All control gear of a machine is wired on the bench on one removable plate, which then goes into the cabinet through its door opening, 668 x 1,068 mm. Inside, it bolts to four M8 standoffs at x = ±310, y = ±500 from its middle.

What it carries, all with M4 screws:
- three 540 mm rails, screws at x = -278 and 238, y = 410, 180 and -390;
- one short rail, x = -278 and -62, y = -90;
- three wiring ducts, x = ±270, y = 295, 65 and -260;
- three motor drives at x = 70, 160 and 250, y = -170 and -10.

The gear weighs 11 kg. The drives' metal cases should make electrical contact with the plate. There are 20 mm behind it once fitted, and nobody can reach there. Build rate is 60 a year.

The door opening limits the plate: 660 x 1,040 mm passes with 4 mm to spare at each side and 14 mm at top and bottom. Corners are rounded to 5 mm.

Painted steel would insulate the drives' cases. Galvanised sheet needs no paint and conducts at every screw, so DX51D is used as it comes.

With 11 kg spread over four standoffs, 2 mm is stiff enough to handle on the bench. It is too thin for a lasting M4 thread, and nuts cannot be held behind once it is fitted. The twenty M4 positions therefore get 5.4 mm holes for clinch nuts on the back; these stand 2 mm proud, well within the 20 mm gap. Any unit can later be changed from the front.

The outline and the four 9 mm holes for the M8 bolts are laser-cut. The clinch-nut holes are drilled, as the nuts need a clean bore.

CAD program (FreeCAD, mm):

```python
"""Backplate."""

import FreeCAD as App
import Part
from FreeCAD import Vector

DOWN = Vector(0, 0, -1)
BACKPLATE_W = 660
BACKPLATE_H = 1040
BACKPLATE_T = 2
DIN_ROWS, DIN_X, DIN_LENGTH, DUCT_ROWS, DUCT_LENGTH = (410, 180, -90, -390), -20, 540, (295, 65, -260), 600
CLEARANCE = {3: 3.4, 4: 4.5, 5: 5.5, 6: 6.6, 8: 9, 10: 11, 12: 13.5}
CLINCH = {4: (5.4, 7.9, 2), 6: (8.7, 11, 4)}  # shank, body, height


def about(half, middle=0):
    return middle - half, middle + half


def grid(xs, ys, z):
    return [Vector(x, y, z) for x in xs for y in ys]


def clear(size, points, depth):
    return [Part.makeCylinder(CLEARANCE[size] / 2, depth, p, DOWN) for p in points]


def clinched(size, points, t):
    """A sheet is too thin for this thread: it takes a clinch nut on its far side."""
    return [Part.makeCylinder(CLINCH[size][0] / 2, t, p, DOWN) for p in points]


PUNCH_DRIVE_X, LIFT_CONTROL_X, SERVO_DRIVE_X, DRIVE_EARS = 70, 160, 250, 160
BACKPLATE_BOLTS = clear(8, grid(about(BACKPLATE_W / 2 - 20), about(BACKPLATE_H / 2 - 20), BACKPLATE_T), BACKPLATE_T)
DIN_SCREW_XS, DUCT_SCREW_XS = about(DIN_LENGTH / 2 - 12), about(DUCT_LENGTH / 2 - 30)
SHORT_DIN_X, SHORT_DIN_LENGTH = -170, 240
BACKPLATE_NUTS = clinched(4, (
    grid([DIN_X + x for x in DIN_SCREW_XS], [DIN_ROWS[0], DIN_ROWS[1], DIN_ROWS[3]], BACKPLATE_T)
    + grid(about(SHORT_DIN_LENGTH / 2 - 12, SHORT_DIN_X), [DIN_ROWS[2]], BACKPLATE_T)
    + grid(DUCT_SCREW_XS, DUCT_ROWS, BACKPLATE_T)
    + grid((PUNCH_DRIVE_X, LIFT_CONTROL_X, SERVO_DRIVE_X), about(DRIVE_EARS / 2, DIN_ROWS[2]), BACKPLATE_T)), BACKPLATE_T)
holes = BACKPLATE_BOLTS + BACKPLATE_NUTS

plate = Part.makeBox(BACKPLATE_W, BACKPLATE_H, BACKPLATE_T, Vector(-BACKPLATE_W / 2, -BACKPLATE_H / 2, 0))
corners = [e for e in plate.Edges if e.BoundBox.ZLength > BACKPLATE_T / 2]
plate = plate.makeFillet(5, corners)

result = plate.cut(holes)
Part.show(result)
```
